This part ends a telescoping slide and carries a turning wrist. From the middle between two 5 mm guide rods 96 mm apart (x right, z up), a third 5 mm rod is at (−12, 13.5), the wrist's axis at (−15, −14), a 5 mm drive shaft at (13, 9), and the slide's rope ends in an M3 screw at (−46.4, 32). The wrist's 35 mm journal runs in two 6707 bearings (44 × 5 mm) that need 4.5 mm between them, and the shaft in two flanged F695 bearings (13 mm). A 3 mm stop pin stands 25.5 mm from the wrist's axis, at 245° from x. Fingers push with 13 N, 121 mm ahead of the front face, and the rope pulls with 26 N; four are made a year.

Every bore must be parallel, or the slide binds and the wrist drags. So the part is milled from aluminium plate, with rod bores and bearing seats in one set-up.

Its 16 mm thickness follows from the wrist: two 5 mm bearings and 4.5 mm between fill a 43.99 mm seat 14.5 mm deep, and a 1.5 mm ledge stops them. With centres 9.5 mm apart, the front bearing takes 13 × 133.5/9.5 = 183 N.

The outline hugs the holes, since the hand moves this mass: a 54 mm boss round the wrist, a bar out to the rods, and a lug for the rope's screw. The walls are thinnest at the two M3 threads beside the large seat: 1.2 mm to the seat and 0.8 mm to the edge.

M3 set screws hold the rods in 5.02 mm bores. The shaft's seat goes right through, so one flanged bearing enters from each side. The two threads beside the large seat take M3 × 8 screws whose 6.9 mm flanged heads lap 0.75 mm over the wrist's front bearing and keep it in. A plain 5.5 mm cap head would lap it by only 0.05 mm, and won't do.

CAD program (FreeCAD, mm):

```python
"""Nose plate, seen from its back: x runs right and y up, so y is the brief's z. Its front lies on z = 0, and its back on z = 16.
It carries the wrist on two bearings, and the drive shaft's end on two more."""

import math
import FreeCAD as App
import Part
from FreeCAD import Vector

TAPPED = {3: 10, 4: 13, 5: 16, 6: 19}  # depth of blind tapped holes by thread
LEAD_IN = 0.3
STROKE = 150
ROPE, ROPE_TURNS, ROPE_LAY = 0.54, 5, 0.6  # 7 x 19 stainless; turns on a capstan, and their pitch
CAPSTAN_TRACK = 9.5
SLIDE_CAPSTAN = {"hub": (11, 4.5), "track": 9, "screw": (2.5, 4)}
MID = {"can": (30, 68), "pilot": (13, 1.5), "shaft": (4, 17), "screws": (2.5, 19, 3), "encoder": (26, 12), "gap": 5.5}
BEARINGS = {"6902": (15, 19.2, 28, 7), "688": (8, 10.6, 16, 5), "6707": (35, 37.8, 44, 5), "F695": (5, 7.6, 13, 4), "F625": (5, 8, 16, 5), "MR95": (5, 6.2, 9, 3)}
PRESS = 0.01
PIN_FIT = 0.02
SEATS = {number: sizes[2] - PRESS for number, sizes in BEARINGS.items()}
SLIDE_MOTOR = (-29, -8, 37)
ROD_SIZE = 5
ROD_X = 48
TIE_ROD = (-12, 13.5)
PACK_POSTS = (25, 25, 55)
WRIST_AT = ((PACK_POSTS[0] - PACK_POSTS[2]) / 2, -14)  # the wrist's axis, from the middle between the guide rods
NOSE_PLATE, NOSE_BOSS, NOSE_LEDGE, NOSE_SCREWS = 16, 54, (41.5, 1.5), 49.4
SLIDE_TRACK_X = SLIDE_MOTOR[0] - MID["gap"] - SLIDE_CAPSTAN["hub"][1] - SLIDE_CAPSTAN["track"] / 2
COIL, SLIDE_WALK = ROPE_TURNS * ROPE_LAY, ROPE_LAY * STROKE / (math.pi * (CAPSTAN_TRACK + ROPE))  # the coil walks inward as the slide goes out, and is centred at mid-stroke
NOSE_ANCHOR = (round(SLIDE_TRACK_X - (COIL + SLIDE_WALK) / 2, 1), SLIDE_MOTOR[2] - 5)  # in line with its strand when nearest the capstan
ROLL_MOTOR = (28, 23)
ROLL_STOP = (25.5, 245)
X, Y, Z = Vector(1, 0, 0), Vector(0, 1, 0), Vector(0, 0, 1)


def polar(radius, angle, centre=(0, 0)):
    return centre[0] + radius * math.cos(math.radians(angle)), centre[1] + radius * math.sin(math.radians(angle))


def circle_of(diameter, count, start=0, centre=(0, 0)):
    return [polar(diameter / 2, start + 360 * k / count, centre) for k in range(count)]


def holes(points, diameter, depth, way=-Z, lead_in=0):
    """Holes that enter at the points and run along the way."""
    tools = []
    for p in points:
        tools.append(Part.makeCylinder(diameter / 2, depth, Vector(*p), way))
        if lead_in:
            tools.append(Part.makeCone(diameter / 2 + lead_in, diameter / 2, lead_in, Vector(*p), way))
    return tools


def through(points, diameter, top, depth=None, lead_in=0):
    """Holes down from a plate's top face, right through unless a depth is given."""
    return holes([(*p, top) for p in points], diameter, depth or top, lead_in=lead_in)


def arc(centre, radius, start, end):
    """The start, middle and end of an arc between two angles."""
    return [Vector(*polar(radius, angle, centre)) for angle in (start, (start + end) / 2, end)]


def rounded_corners(points, radius):
    """The start, middle and end of the arc at each corner of a polygon."""
    corners = [Vector(*p) for p in points]
    arcs = []
    for k, corner in enumerate(corners):
        back = (corners[k - 1] - corner).normalize()
        ahead = (corners[(k + 1) % len(corners)] - corner).normalize()
        half = back.getAngle(ahead) / 2
        reach = radius / math.tan(half)
        middle = corner + (back + ahead).normalize() * (radius / math.sin(half) - radius)
        arcs.append([corner + back * reach, middle, corner + ahead * reach])
    return arcs


def outline_face(arcs):
    """A face bounded by the arcs, with straight lines across the gaps between them."""
    edges = []
    for this, following in zip(arcs, arcs[1:] + arcs[:1]):
        edges.append(Part.Arc(*this).toShape())
        if this[2].distanceToPoint(following[0]) > 1e-6:
            edges.append(Part.LineSegment(this[2], following[0]).toShape())
    return Part.Face(Part.Wire(edges))


ROLL_AT = (WRIST_AT[0] + ROLL_MOTOR[0], WRIST_AT[1] + ROLL_MOTOR[1])
ROD_POINTS = ((-ROD_X, 0), (ROD_X, 0), TIE_ROD)
ROD_SCREW_WAYS = (-X, X, Y)
ROD_SCREW_REACH = 8
END_EDGE, END_TOP = ROD_X + ROD_SCREW_REACH, TIE_ROD[1] + ROD_SCREW_REACH


def end_plate_seats(thick, anchor):
    """Rod bores with their set screws, and the slide rope's anchor."""
    tools = through(ROD_POINTS, ROD_SIZE + 0.02, thick, lead_in=LEAD_IN)
    for point, out in zip(ROD_POINTS, ROD_SCREW_WAYS):
        tools += holes([Vector(*point, thick / 2) + out * ROD_SCREW_REACH], 3, ROD_SCREW_REACH, -out)
    return tools + through([anchor], 3, thick)


ROLL_SEAT = NOSE_PLATE - NOSE_LEDGE[1]

edge, (lug, top) = END_EDGE, NOSE_ANCHOR
corners = rounded_corners([(edge, -7), (edge, 7), (ROLL_AT[0] + 8, END_TOP), (lug + 5.5, END_TOP), (lug + 5.5, top + 5), (lug - 5.5, top + 5), (-edge, 9), (-edge, -7)], 4.2)

# The wrist's boss and the roll stop's, with fillets in the inside corners
boss, stop, inside = NOSE_BOSS / 2, 5, 4.5
stop_out, stop_angle = ROLL_STOP
stop_at = polar(stop_out, stop_angle, WRIST_AT)
far, near = boss + inside, stop + inside  # from each boss's axis to the fillets' axes
foot = math.degrees(math.asin((-7 - inside - WRIST_AT[1]) / far))
swing = math.degrees(math.acos((far**2 + stop_out**2 - near**2) / (2 * far * stop_out)))
lean = math.degrees(math.acos((far**2 - stop_out**2 - near**2) / (2 * near * stop_out)))
bosses = [
    arc(polar(far, 180 - foot, WRIST_AT), inside, 90, -foot),
    arc(WRIST_AT, boss, 180 - foot, stop_angle - swing),
    arc(polar(far, stop_angle - swing, WRIST_AT), inside, stop_angle - 180 - swing, stop_angle - 180 - lean),
    arc(stop_at, stop, stop_angle - lean, stop_angle + lean),
    arc(polar(far, stop_angle + swing, WRIST_AT), inside, stop_angle - 180 + lean, stop_angle - 180 + swing),
    arc(WRIST_AT, boss, stop_angle + swing, 360 + foot),
    arc(polar(far, foot, WRIST_AT), inside, 180 + foot, 90),
]
plate = outline_face(bosses + corners).extrude(Z * NOSE_PLATE)

tools = end_plate_seats(NOSE_PLATE, NOSE_ANCHOR)
tools += through([WRIST_AT], NOSE_LEDGE[0], NOSE_PLATE)
tools += holes([(*WRIST_AT, 0)], SEATS["6707"], ROLL_SEAT, Z, LEAD_IN)  # for both 6707 bearings
tools += holes([(*p, 0) for p in circle_of(NOSE_SCREWS, 2, 0, WRIST_AT)], 3, TAPPED[3], Z)
tools += holes([(*ROLL_AT, 0)], SEATS["F695"], NOSE_PLATE, Z, LEAD_IN)  # for two F695 bearings
tools += holes([(*stop_at, 0)], 3 - PIN_FIT, NOSE_PLATE, Z, LEAD_IN)
for tool in tools:
    plate = plate.cut(tool)

result = plate.removeSplitter()
Part.show(result)
```
